This is the core of a tube gripper: it holds the gear motor, the slide block below and the case above. Zero is the slide block's top face, on the motor's axis; heights go up.

Motor: 36 across and 130 long, standing up into the case. It has a 22 x 2.5 boss, four M3 threads 7 deep on a 28 circle, and a 20 mm shaft whose last 10 must come out below zero with a 16 mm gear already on it. Slide block: 78 x 44, with four clearance holes for M4 at ±32, ±13, and 3 mm dowel holes at (22, 15) and (−22, −15). Its two jaws carry racks, which the gear drives. They slide along y, 0.04 below zero and from 6.4 to 16.5 on each side of x = 0, and bear on this piece's underside, so no screw head may stand out there. Case: lower edge at 60, its mouth running from x −29.5 to 45.5 and y ±25.5, 12.5 deep, in a wall of 2.5, with corner radii of 2.5 at its −x end and 11.5 at its +x end. M3 screws enter from both y sides at x −22 and 30, height 66.

Loads are 1.0 N m from the motor and 5 kg hanging below. Keep it light. 500 a year.

Motor, slides and case all locate on this piece, so I mill it from one block of 6061-T6 and anodise it.

The motor drops into a 50 x 37 pocket and stands on a floor 10 thick, which puts exactly 10 of its shaft below. A 22.05 seat centres the boss, and a 17 hole passes the gear. Four M3 screws come up from countersinks in the underside.

The lower 32 matches the slide block's 78 x 44. Above it the body widens to 56 deep, and a 12 high plug enters the case with 0.05 a side. The case screws' threads run through the plug's wall.

The pocket is extended to x = 36 to save weight, but only down to height 16, because the M4 threads with their drill ends come up 12.8 beneath it. Dowels pressed 4 deep set the slides to the gear.

The model, in CadQuery:

```python
"""Gripper body."""

import cadquery as cq

PITCH = {2.5: 0.45, 3: 0.5, 4: 0.7, 6: 1, 8: 1.25, 10: 1.5}
CLEAR = {2.5: 2.9, 3: 3.4, 4: 4.5, 6: 6.6, 8: 9, 10: 11}
SUNK_HEAD = {3: (6.72, 2), 4: (8.96, 2.5), 8: (17.92, 5)}  # ISO 10642: head, key
LEAD = 0.5  # lead-in chamfer
TIGHT = 0.015
SINK = 0.25  # the motor screws' heads lie this far inside the underside, clear of the jaws
CASE_LEFT = -32
CASE_RIGHT = 48
CASE_DEEP = 56
CASE_LEFT_R, CASE_RIGHT_R = 5, 14
CASE_SEAT, CASE_PLAY = 2.5, 0.1  # the case's wall at its mouth; the plug's play there, both sides together
CASE_LOW_SCREWS, CASE_SCREW_UP = (-22, 30), 6
BODY_LEFT, BODY_H, BODY_STEP_H, BODY_PLUG = -42, 28, 32, 12
GUIDE_W = 78
GUIDE_DEEP = 44
GUIDE_R = 3
BODY_POCKET, BODY_FLOOR, PINION_WAY = (50, 37, 10), 10, 17
BODY_HOLLOW = (36, 16)
GUIDE_SCREWS, GUIDE_DOWELS, GUIDE_DOWEL = (64, 26), ((22, 15), (-22, -15)), (3, 8)  # the dowels set the racks' mesh
BODY_THREAD = 12
GUIDE_THREAD = 10
GRIP_BOSS = 22  # centring boss diameter
GRIP_BH = 2.5  # centring boss height
GRIP_PCD = 28  # bolt circle
BOSS_SEAT = GRIP_BOSS + 0.05


def drilled(m):
    """How far the tap drill runs on under a blind thread."""
    return 4 * PITCH[m]


def prism(left, right, deep, left_r, right_r, top, high):
    """A block with rounded upright edges, drawn down from top."""
    return (
        cq.Workplane("XY", origin=((left + right) / 2, 0, top))
        .rect(right - left, deep)
        .extrude(-high)
        .edges("|Z and <X")
        .fillet(left_r)
        .edges("|Z and >X")
        .fillet(right_r)
    )


def case_prism(inset, left, top, high):
    """The outline of the gripper's case, or a line that far inside it, as a block."""
    return prism(
        left + inset,
        CASE_RIGHT - inset,
        CASE_DEEP - 2 * inset,
        CASE_LEFT_R - inset,
        CASE_RIGHT_R - inset,
        top,
        high,
    )


PLUG_INSET = CASE_SEAT + CASE_PLAY / 2
BODY_TOP = BODY_H + BODY_STEP_H
PLUG_TOP = BODY_TOP + BODY_PLUG


def make_gripper_body():
    """Its underside lies on z = 0."""
    plug = case_prism(PLUG_INSET, CASE_LEFT, PLUG_TOP, BODY_PLUG).faces(">Z").edges().chamfer(LEAD)
    step = case_prism(0, BODY_LEFT, BODY_TOP, BODY_H)
    guide = prism(-GUIDE_W / 2, GUIDE_W / 2, GUIDE_DEEP, GUIDE_R, GUIDE_R, BODY_STEP_H, BODY_STEP_H)

    wide, deep, r = BODY_POCKET
    pocket = prism(-wide / 2, wide / 2, deep, r, r, PLUG_TOP, PLUG_TOP - BODY_FLOOR)
    room = prism(-wide / 2, BODY_HOLLOW[0], deep, r, r, PLUG_TOP, PLUG_TOP - BODY_HOLLOW[1])
    body = plug.union(step).union(guide).cut(pocket).cut(room)

    # pinion and centring boss
    floor = cq.Workplane("XY", origin=(0, 0, BODY_FLOOR))
    body = body.copyWorkplane(floor).hole(PINION_WAY)
    body = body.copyWorkplane(floor).hole(BOSS_SEAT, GRIP_BH + 0.5)

    # seen from below, y points the other way
    underside = cq.Workplane(cq.Plane(origin=(0, 0, 0), xDir=(1, 0, 0), normal=(0, 0, -1)))
    dowels = [(x, -y) for x, y in GUIDE_DOWELS]
    body = (
        body.copyWorkplane(underside)
        # motor screws
        .polarArray(GRIP_PCD / 2, 45, 360, 4)
        .cskHole(CLEAR[3], SUNK_HEAD[3][0] + 2 * SINK, 90)
        # guide screws: thread, then tap drill
        .rarray(*GUIDE_SCREWS, 2, 2)
        .hole(4, GUIDE_THREAD)
        .rarray(*GUIDE_SCREWS, 2, 2)
        .hole(4 - PITCH[4], GUIDE_THREAD + drilled(4))
        # guide dowels: reamed, with the drill's further way
        .pushPoints(dowels)
        .hole(GUIDE_DOWEL[0] - TIGHT, GUIDE_DOWEL[1] / 2)
        .pushPoints(dowels)
        .hole(GUIDE_DOWEL[0] - 0.2, GUIDE_DOWEL[1] / 2 + 0.6)
    )

    # the case's screws, from both sides of the plug
    for way in (-1, 1):
        side = cq.Plane(
            origin=(0, way * (CASE_DEEP / 2 - PLUG_INSET), BODY_TOP + CASE_SCREW_UP),
            xDir=(1, 0, 0),
            normal=(0, way, 0),
        )
        body = (
            body.copyWorkplane(cq.Workplane(side))
            .pushPoints([(x, 0) for x in CASE_LOW_SCREWS])
            .hole(3, BODY_THREAD)
        )
    return body


result = make_gripper_body()
```
